Spacewalkers clip tether hooks to a rail cart's top bar, and a hook mustn't slide along it past set points. This piece marks such a point. Datum: the bar's axis.

- Bar: 6061 aluminium tube, 38 mm outside.
- A closed hook passes anything up to 45 mm across.
- A flat guard plate below the bar starts 27 mm from the axis.
- It is fixed for good, before the bar's ends are closed.
- Gloved hands slide over it.
- Eight a year.

A plain ring stops a hook from any side. Its outside has to be more than 45 mm, for the hook, and less than 54 mm, for the guard. I take 52 mm, which stands 7 mm proud of the bar and passes the guard by 1 mm.

It is turned from 6061, the tube's own alloy, so that it can be welded on. The bore is 38.2 mm and chamfered, so it slides along the tube to its place. At 30 mm long it sits straight while it is being welded. Both outer edges have a 2 mm chamfer, because a glove meets them first.

CAD program (build123d, mm):

```python
"""Bar collar."""

import math
from build123d import *

LEG_D = 38
BAR_COLLAR_D = 52
BAR_COLLAR_L = 30
LEAD = 0.5  # lead-in chamfer
GLOVE_EDGE = 2


def outline(points, plane=Plane.XY):
    """A closed sketch through corners (x, y) or (x, y, r): r rounds that corner, a negative r chamfers it."""
    spots, corners, edges = [Vector(*p[:2]) for p in points], [], []
    for k, p in enumerate(points):
        r, here = p[2] if len(p) > 2 else 0, spots[k]
        back, on = (spots[k - 1] - here).normalized(), (spots[(k + 1) % len(spots)] - here).normalized()
        half = math.radians(back.get_angle(on)) / 2
        reach = r / math.tan(half) if r > 0 else -r
        middle = here + (back + on).normalized() * (r / math.sin(half) - r) if r > 0 else None
        corners.append((here + back * reach, middle, here + on * reach))
    for (a, middle, b), following in zip(corners, corners[1:] + corners[:1]):
        if (a - b).length > 1e-6:
            edges.append(Edge.make_three_point_arc(a, middle, b) if middle is not None else Edge.make_line(a, b))
        if (following[0] - b).length > 1e-6:
            edges.append(Edge.make_line(b, following[0]))
    face = Face(Wire(edges))
    return plane * (face if face.normal_at().Z > 0 else -face)


def section(points):
    """Half the section (r, z) of a piece that is turned about Z."""
    return outline(points, Plane.XZ)


def ring(bore, outside, z0, z1, inner=0, outer=0):
    """The half section of a ring, with its inner and outer edges chamfered."""
    return section([(bore / 2, z0, -inner), (outside / 2, z0, -outer), (outside / 2, z1, -outer), (bore / 2, z1, -inner)])


with BuildPart() as collar:
    revolve(ring(LEG_D + 0.2, BAR_COLLAR_D, -BAR_COLLAR_L / 2, BAR_COLLAR_L / 2, LEAD, GLOVE_EDGE), Axis.Z)

result = collar.part
```
